This end shield carries a servo motor on its machine and holds the front bearing. Measure depths rearward from the mounting face, and angles anticlockwise from the right, seen from behind.

- Machine: 220 mm square face, pilot 200 h7 standing 4 mm forward, four M12 bolts on a 235 circle, on the diagonals.
- Motor body: face at 20, bore 197 JS6, at least 8 deep, sealed by a 193 × 2.5 O-ring; M10 threads at radius 114, at 30, 120, 210 and 300°; a 6 mm dowel at 60° on the same radius, standing out 7.
- Steel bearing liner: 118.09 outside, from 6 to 35.8, pressed in from behind.
- Shaft seal: 62 outside, 7 wide, flush with the pilot's front.
- Four M5 screws at radius 64, on the diagonals, reach from the front to a ring behind the bearing.
- Loads: 4,400 N across at the bearing, 1,100 N along, 175 N m.
- Hosed down. 2,000 a year.

Bearing boss, pilot and square rim have to be one stiff piece, with metal only where load runs. That suits a sand casting in A356, turned on its seats. A ring-shaped pocket in each face leaves a 10 mm web between boss and rim, and eight ribs, 8 mm thick, brace it from behind.

The boss is about 143 mm across, which gives the liner 12.5 mm of wall and room for the M5 screws. Their heads sit in counterbores that leave space for a sealing ring, as these holes lead into the motor.

The spigot is 196.96 mm in the body's 197, close enough to keep shaft and face nearly square. It carries the O-ring groove and a lead-in. The dowel's hole is 6.2 mm, so the dowel only clocks the shield and doesn't fight the spigot. The M10 heads sink 10.5 mm, half a millimetre under the mounting face. The flange's corners are cut to a 274 mm circle.

The part in CadQuery (millimetres):

```python
"""Flange shield."""

from math import cos, radians, sin, tan
import cadquery as cq

FRAME = 220
DRAFT = 1
SHIELD_SCREW_R, SHIELD_SCREW_ANGLE = 114, 30  # four M10, set like a pinwheel
DOWEL_ANGLE = 60
DOWEL_SEAT_D, DOWEL_SEAT_DEPTH = 6.2, 8
SPIGOT_BORE, SPIGOT_L, SPIGOT_INSIDE = 197, 8, 184
SPIGOT_D = SPIGOT_BORE - 0.04  # a close fit in the body helps to keep the shaft square to the flange
JOINT_RING_D = 193
JOINT_GROOVE_FROM, JOINT_GROOVE_W = 2.5, 3.15
CLEARANCE = {2.5: 2.9, 3: 3.4, 4: 4.5, 5: 5.5, 10: 11}
FLANGE_T, FLANGE_CORNER_D = 20, 274
MOUNT_PCD, MOUNT_HOLE = 235, 13.5
PILOT_D, PILOT_H = 200, 4
FLANGE_BOSS_D, WEB_FROM, WEB_TO = 143, 6, 16
RIBS, RIB_T, RIB_TO = 8, 8, 24
SHIELD_BORE_D, SHIELD_BORE_DEPTH = 17.5, 10.5  # counterbores of the front screws
SEAL_D, SEAL_W, SEAL_BACK_D = 62, 7, 56  # lip seal 45 x 62 x 7
RETAINER_SCREW_R, RETAINER_SCREW_AT, RETAINER_BORE_D = 64, 1, 10
SEALING_RING = (9, 5.2, 1)  # outside, bore, thickness: under each retainer screw, whose hole leads into the motor
RETAINER_PINCH = 0.2  # the bearing stands so far out of its liner, so that the retainer clamps both
FRONT_BEARING, FRONT_BEARING_AT = (50, 110, 27), 9
COLLAR_AT = FRONT_BEARING_AT + FRONT_BEARING[2]
FRONT_BOSS_AT = COLLAR_AT - RETAINER_PINCH
FRONT_SLEEVE_D = 118
FRONT_LIP = 3


def polar(r, angle):
    return r * cos(radians(angle)), r * sin(radians(angle))


def circle_of(r, count, first):
    return [polar(r, first + k * 360 / count) for k in range(count)]


SHIELD_SCREWS = circle_of(SHIELD_SCREW_R, 4, SHIELD_SCREW_ANGLE)
DOWEL = polar(SHIELD_SCREW_R, DOWEL_ANGLE)
MOUNT_HOLES = circle_of(MOUNT_PCD / 2, 4, 45)
RETAINER_SCREWS = circle_of(RETAINER_SCREW_R, 4, 45)


def revolved(points):
    """A half section revolved about z, from (diameter, z)."""
    section = cq.Workplane("XZ").polyline([(d / 2, z) for d, z in points]).close()
    return section.revolve(360, (0, 0, 0), (0, 1, 0))


def flange_outline():
    return cq.Sketch().rect(FRAME, FRAME).circle(FLANGE_CORNER_D / 2, mode="i")


def spigot(face, way):
    """The outside of a shield's spigot with its O-ring groove and lead-in, from the joint face to its end."""
    near, far = JOINT_GROOVE_FROM, JOINT_GROOVE_FROM + JOINT_GROOVE_W
    points = [(SPIGOT_D, 0), (SPIGOT_D, near), (JOINT_RING_D, near), (JOINT_RING_D, far), (SPIGOT_D, far), (SPIGOT_D, SPIGOT_L - 1), (SPIGOT_D - 1.2, SPIGOT_L)]
    return [(d, face + way * z) for d, z in points]


def drafted(height):
    return height * tan(radians(DRAFT))


FRONT_SLEEVE_AT = FRONT_BEARING_AT - FRONT_LIP
FLANGE_SEAL_SEAT = [(SEAL_D + 1.2, -PILOT_H), (SEAL_D, 1 - PILOT_H), (SEAL_D, SEAL_W - PILOT_H), (SEAL_BACK_D, SEAL_W - PILOT_H)]
FLANGE_SLEEVE_SEAT = [(FRONT_SLEEVE_D + 1.2, FRONT_BOSS_AT), (FRONT_SLEEVE_D, FRONT_BOSS_AT - 1), (FRONT_SLEEVE_D, FRONT_SLEEVE_AT), (SEAL_BACK_D, FRONT_SLEEVE_AT)]
FLANGE_PILOT = [(PILOT_D - 2, -PILOT_H), (PILOT_D - 0.02, 1 - PILOT_H), (PILOT_D - 0.02, 0)]


def flange_recess(floor, mouth):
    """The cast ring-shaped pocket between bearing boss and rim, from its floor to its mouth."""
    lean = 2 * 2 * drafted(abs(mouth - floor))
    inner, outer = FLANGE_BOSS_D + 1.5, SPIGOT_INSIDE - 1
    recess = revolved([(inner - lean, mouth), (inner, floor), (outer, floor), (outer + lean, mouth)])
    return recess.faces(">Z" if floor > mouth else "<Z").edges().fillet(3)


def flange_rib():
    return (
        cq.Workplane("XY", origin=(0, 0, WEB_TO - 1))
        .center((FLANGE_BOSS_D + SPIGOT_INSIDE) / 4, 0)
        .rect((SPIGOT_INSIDE - FLANGE_BOSS_D) / 2 + 6, RIB_T)
        .extrude(RIB_TO - WEB_TO + 1, taper=2 * DRAFT)
    )


shield = (
    cq.Workplane("XY", origin=(0, 0, FLANGE_T))
    .placeSketch(flange_outline())
    .extrude(-FLANGE_T, taper=DRAFT)
)

# Pilot, spigot and bearing boss, with a pocket in each face
boss = [(FLANGE_BOSS_D + 6, FLANGE_T + SPIGOT_L), (FLANGE_BOSS_D + 6, FRONT_BOSS_AT), (0, FRONT_BOSS_AT)]
shield = (
    shield.union(revolved([(0, -PILOT_H), *FLANGE_PILOT, (PILOT_D - 0.02, FLANGE_T), *spigot(FLANGE_T, 1), *boss]))
    .cut(flange_recess(WEB_FROM, -PILOT_H))
    .cut(flange_recess(WEB_TO, FRONT_BOSS_AT))
)
rib = flange_rib()
for k in range(RIBS):
    shield = shield.union(rib.rotate((0, 0, 0), (0, 0, 1), k * 360 / RIBS))

# Seats for the lip seal and the bearing liner
shield = shield.cut(revolved([(0, -PILOT_H), *FLANGE_SEAL_SEAT, *FLANGE_SLEEVE_SEAT[::-1], (0, FRONT_BOSS_AT)]))

# Screw holes, their counterbores from the front, and the dowel seat
shield = (
    shield.copyWorkplane(cq.Workplane("XY", origin=(0, 0, FRONT_BOSS_AT)))
    .pushPoints(MOUNT_HOLES)
    .hole(MOUNT_HOLE)
    .pushPoints(SHIELD_SCREWS)
    .hole(CLEARANCE[10])
    .pushPoints(RETAINER_SCREWS)
    .hole(CLEARANCE[5])
    .copyWorkplane(cq.Workplane("XY"))
    .pushPoints(SHIELD_SCREWS)
    .circle(SHIELD_BORE_D / 2)
    .cutBlind(SHIELD_BORE_DEPTH)
    .copyWorkplane(cq.Workplane("XY", origin=(0, 0, -PILOT_H)))
    .pushPoints(RETAINER_SCREWS)
    .circle(RETAINER_BORE_D / 2)
    .cutBlind(PILOT_H + RETAINER_SCREW_AT + SEALING_RING[2])
    .copyWorkplane(cq.Workplane("XY", origin=(0, 0, FLANGE_T)))
    .pushPoints([DOWEL])
    .hole(DOWEL_SEAT_D, DOWEL_SEAT_DEPTH)
)

result = shield
```
